Please design the cover for the left rear corner of a scrubbing robot. It wraps from the side round to the back, over two moulded tanks standing one on the other. The tanks may sit up to 4 mm away from nominal to each other, and the cover is fixed to both.

Datum: floor, nose, centreline. M5 screws go into the upper tank at z 832 and into the lower one at z 582 and 328, all on the rounded corner, 25 to 29° round from the side. A tyre of 102 mm radius turns about y 836, z 102. The side skirt ends at y 850. A folded back panel, which stands 66 mm further back below z 382, reaches 147 mm from the centreline. The handle begins above z 908; the console begins at z 850 and reaches 144 mm from the centreline. The machine may be 710 mm wide here. A light strip, 200 x 26 mm, belongs upright on the corner at z 722. Reversing into racking is common. Quantity: 300.

The cover has a side face and a back face at right angles, and a formed sheet must still leave its tool. I pull it at 45° to both, so each face has ample draft. The corner between them has a radius of 165 to 205 mm, which keeps the sheet from thinning and glances off racking. Coloured ABS of 3 mm takes such knocks and suits 300 a year on one simple tool.

The two tanks decide the holes. At the upper screw the hole is 13 mm, which gives the 5 mm screw 4 mm all round. With the screw at the hole's edge, the robot's 20 mm washers reach only 10 - 4 = 6 mm across a hole of 6.5 mm radius and leave 0.5 mm open; they must be changed for washers 25 mm across, which cover it wherever the screw stands. The lower two are 7 mm and locate the cover.

The lower edge follows the wheel at a radius of 110 to 117 mm, 8 to 15 mm clear of the tyre. The inner edge stops 150 mm from the centreline, beside the back panel. A slot for the light strip is routed along the corner. It is 200.6 x 26.6 mm, which leaves 0.3 mm all round to fit and glue the strip; at the strip's own 200 x 26 mm there would be no gap. There are also 21 small vent holes and a shallow pocket low on the corner.

The part in build123d (millimetres):

```python
"""Left rear cover.

The tables use the brief's datum: x to the left from the centreline, y rearward from the nose, z up from the floor.
The finished part lies as on its tool, with its origin at x 200, y 900, z 0 of that datum:
its y points up, its z outward along the pull, its x rearward and toward the centreline.
"""

import math
from bisect import bisect
from collections import namedtuple
from functools import cache
from build123d import *

LEFT = 1
X, Y, Z = Vector(1, 0, 0), Vector(0, 1, 0), Vector(0, 0, 1)
WALL = 3  # formed covers, after the draw
HALF_WIDTH = 349.5
DIMPLE_SLOPE = 45
SKIRT_END = 850
ARCH_R = 109
REAR_COVER = [(100, HALF_WIDTH, 1065, 205), (236, HALF_WIDTH, 1065, 205), (372, 339, 1058, 198), (400, 309, 1051, 171), (440, 307, 1046.5, 166), (950, 277.3, 1017.3, 165)]  # z, side, back, corner radius
REAR_PULL, REAR_INNER, REAR_FRONT, REAR_TOP = 45, 150, 922, 908
REAR_SCREWS = [(832, 29), (582, 25), (328, 27)]  # z, angle round the corner
TAIL_LAMP = (722, REAR_PULL, 200, 26)  # z, angle round the corner, length, width
LAMP_GAP = 0.3  # all round the light strip, to fit and glue it
REAR_POCKET = (272, 70, 72, 32, 8, 28)  # z, angle round the corner, width and height of its floor, depth, slope of its walls
LENGTH = 1105
AXLE_Y = 836
WHEEL_R = 102
TANK_PLAY = 4  # how far the two tanks may sit from nominal to each other
PANEL_HOLES = {"clean": 7, "waste": 5 + 2 * TANK_PLAY}


def sin(a):
    return math.sin(math.radians(a))


def cos(a):
    return math.cos(math.radians(a))


def tan(a):
    return math.tan(math.radians(a))


def between(rows, at, column=1, key=0):
    """A column of a table, read on straight lines between its rows."""
    k = min(max(bisect([r[key] for r in rows], at), 1), len(rows) - 1)
    a, b = rows[k - 1], rows[k]
    return a[column] + (b[column] - a[column]) * (at - a[key]) / (b[key] - a[key])


def box_outline(u0, u1, v0, v1, r=0):
    return [(u0, v0, r), (u1, v0, r), (u1, v1, r), (u0, v1, r)]


def shrunk(points, inset):
    """The corners of an outline that lies inset inside the given one."""
    at = [Vector(p[0], p[1]) for p in points]
    hand = math.copysign(1, sum(a.cross(b).Z for a, b in zip(at, at[1:] + at[:1])))
    out = []
    for k, p in enumerate(points):
        a, b = (at[k] - at[k - 1]).normalized(), (at[(k + 1) % len(at)] - at[k]).normalized()
        moved = at[k] + Z.cross(a + b) * (hand * inset / (1 + a.dot(b)))
        r = p[2] if len(p) > 2 else 0
        out.append((moved.X, moved.Y, r and max(r - math.copysign(1, hand * a.cross(b).Z) * inset, 0)))
    return out


def outline(points, inset=0):
    """A face of lines and corner arcs."""
    points = shrunk(points, inset)
    at, bends = [Vector(p[0], p[1]) for p in points], []
    for k, (_, _, r) in enumerate(points):
        a, b = (at[k - 1] - at[k]).normalized(), (at[(k + 1) % len(at)] - at[k]).normalized()
        half = a.get_angle(b) / 2
        bends.append((at[k] + a * (r / tan(half)), at[k] + (a + b).normalized() * (r / sin(half) - r), at[k] + b * (r / tan(half))) if r else (at[k],))
    edges = []
    for bend, following in zip(bends, bends[1:] + bends[:1]):
        if len(bend) == 3:
            edges.append(Edge.make_three_point_arc(*bend))
        if (following[0] - bend[-1]).length > 1e-5:
            edges.append(Edge.make_line(bend[-1], following[0]))
    return Face(Wire(edges))


def prism(plane, points, low, high, inset=0):
    return Solid.extrude(plane.offset(low) * outline(points, inset), plane.z_dir * (high - low))


def axis_plane(at, axis):
    axis = Vector(axis).normalized()
    return Plane(at, x_dir=(Y if abs(axis.X) > 0.9 else X).cross(axis).cross(axis) * -1, z_dir=axis)


def rod(at, axis, d, low, high):
    return Solid.make_cylinder(d / 2, high - low, axis_plane(at, axis).offset(low))


def recess(floor, edge, inset, slope=DIMPLE_SLOPE):
    """A pocket with sloping walls, whose floor has that outline; inset gives the hollow in the tool."""
    return Solid.make_loft([(floor.offset(h) * outline(edge, -inset * tan(slope / 2) - h / tan(slope))).outer_wire() for h in (0, 20)], ruled=True)


def flipped(v, side):
    v = Vector(v)
    return Vector(side * v.X, v.Y, v.Z)


def cut(*tools):
    add([solid for tool in tools for solid in (tool if isinstance(tool, list) else [tool])], mode=Mode.SUBTRACT)


Panel = namedtuple("Panel", "frame form keep low cuts holes wall", defaults=((), (), WALL))


def panel(frame, form, keep, low, cuts=(), holes=(), wall=WALL, side=LEFT):
    """Takes form, cuts and holes from the robot's coordinates to those of the panel, on either side."""
    def plane(p):
        o, u, n = (frame.to_local_coords(v) for v in (p.origin, p.origin + p.x_dir, p.origin + p.z_dir))
        return Plane(flipped(o, side), x_dir=flipped(u - o, side) * side, z_dir=flipped(n - o, side))

    def points(corners):
        return [(side * p[0], *p[1:]) for p in corners]

    def local_form(inset):
        shape = form(inset).transform_shape(frame.forward_transform)
        return shape if side == LEFT else shape.mirror(Plane.YZ)

    place = Plane(flipped(frame.origin, side), x_dir=flipped(frame.x_dir, side) * side, z_dir=flipped(frame.z_dir, side))
    holes = [(plane(axis_plane(at, axis)), d) for at, axis, d in holes]
    return Panel(place, local_form, points(keep), low, [(plane(p), points(c), floor) for p, c, floor in cuts], [(p.origin, p.z_dir, d) for p, d in holes], wall)


def lamp_slot(lamp, play=0):
    long, wide = lamp[-2:]
    return box_outline(-wide / 2 + play, wide / 2 - play, -long / 2 + play, long / 2 - play, wide / 2 - play)


def arch(angle, r=ARCH_R):
    return AXLE_Y + r * cos(angle), WHEEL_R + r * sin(angle)


def arch_between(a, b):
    """The corners of the wheel arch from angle a to angle b."""
    return [arch(a), (*arch((a + b) / 2, ARCH_R / cos((b - a) / 2)), ARCH_R - 0.1), arch(b)]


def arch_angle(y):
    return math.degrees(math.acos((y - AXLE_Y) / ARCH_R))


REAR_FRAME = Plane((200, 900, 0), x_dir=(-sin(REAR_PULL), cos(REAR_PULL), 0), z_dir=(cos(REAR_PULL), sin(REAR_PULL), 0))


@cache
def rear_form(inset):
    side = shrunk([*((x, z) for z, x, *_ in REAR_COVER), (0, REAR_COVER[-1][0]), (0, REAR_COVER[0][0])], inset)
    sections = []
    for (x, z, _), (_, full, back, r) in zip(side, REAR_COVER):
        sections.append(Plane.XY.offset(z) * outline([(-60, 700), (x, 700), (x, back - inset, r - (full - x + inset) / 2), (-60, back - inset)]))
    z, angle, wide, high, deep, slope = REAR_POCKET
    at, normal = round_rear(z, angle)
    floor, edge = Plane(at, x_dir=Z.cross(normal), z_dir=normal).offset(-deep - inset), box_outline(-wide / 2, wide / 2, -high / 2, high / 2, 6)
    with BuildPart() as form:
        loft(sections, ruled=True)
        cut(recess(floor, edge, inset, slope))
    return form.part


def round_rear(z, angle):
    """A point on the left rear cover's corner, and the normal there."""
    def spot(z):
        side, back, r = (between(REAR_COVER, z, k) for k in (1, 2, 3))
        return Vector(side - r + r * cos(angle), back - r + r * sin(angle), z)

    return spot(z), Vector(-sin(angle), cos(angle), 0).cross(spot(z + 1) - spot(z)).normalized()


def rear_seats():
    return [round_rear(z, angle) for z, angle in REAR_SCREWS]


def tail_lamp_plane(side):
    z, angle, *_ = TAIL_LAMP
    (at, normal), above = round_rear(z, angle), round_rear(z + 1, angle)[0]
    return Plane(flipped(at, side), x_dir=flipped(above - at, side).cross(flipped(normal, side)), z_dir=flipped(normal, side))


def rear_cover(side):
    def seen(y, z, *fillet):
        """A point of the side view, as seen along the pull; y beyond the back gives the inner edge."""
        full, back, r = (between(REAR_COVER, z, k) for k in (1, 2, 3))
        x = full - r + math.sqrt(r * r - max(y - back + r, 0) ** 2) if y < back else REAR_INNER
        y = y if y < back else back - r + math.sqrt(r * r - max(x - full + r, 0) ** 2)
        return (REAR_FRAME.to_local_coords(Vector(x, y, z)).X, z, *fillet)

    seam = SKIRT_END + 5
    start, knee, end = arch_between(arch_angle(seam), 18)
    keep = [seen(start[0], start[1] + 1), seen(knee[0] + 3, knee[1] + 1, 80), seen(end[0] + 3, end[1]), seen(1020, 181), seen(LENGTH, 205, 10), seen(LENGTH, 440), seen(LENGTH, REAR_TOP, 10)]
    keep += [seen(REAR_FRONT, REAR_TOP - 14, 60), seen(REAR_FRONT, 420, 50), seen(seam, 401), seen(seam, 372), seen(seam, 236)]
    vents = [(*round_rear(z, angle), 3) for z in range(762, 815, 8) for angle in (64, 67, 70)]
    holes = [*((*seat, PANEL_HOLES[tank]) for seat, tank in zip(rear_seats(), ("waste", "clean", "clean"))), *vents]
    window = Plane(tail_lamp_plane(LEFT).origin, x_dir=REAR_FRAME.x_dir, z_dir=REAR_FRAME.z_dir)
    return panel(REAR_FRAME, rear_form, keep, 20, [(window, lamp_slot(TAIL_LAMP, -LAMP_GAP), -20)], holes, side=side)


p = rear_cover(LEFT)

with BuildPart() as cover:
    add(p.form(0))
    add(prism(Plane.XY, p.keep, p.low, 1500), mode=Mode.INTERSECT)
    add(p.form(p.wall), mode=Mode.SUBTRACT)
    for plane, corners, floor in p.cuts:
        add(prism(plane, corners, floor, floor + 500), mode=Mode.SUBTRACT)
    if p.holes:
        add([rod(at, axis, d, -p.wall - 3, 3) for at, axis, d in p.holes], mode=Mode.SUBTRACT)

result = cover.part
```
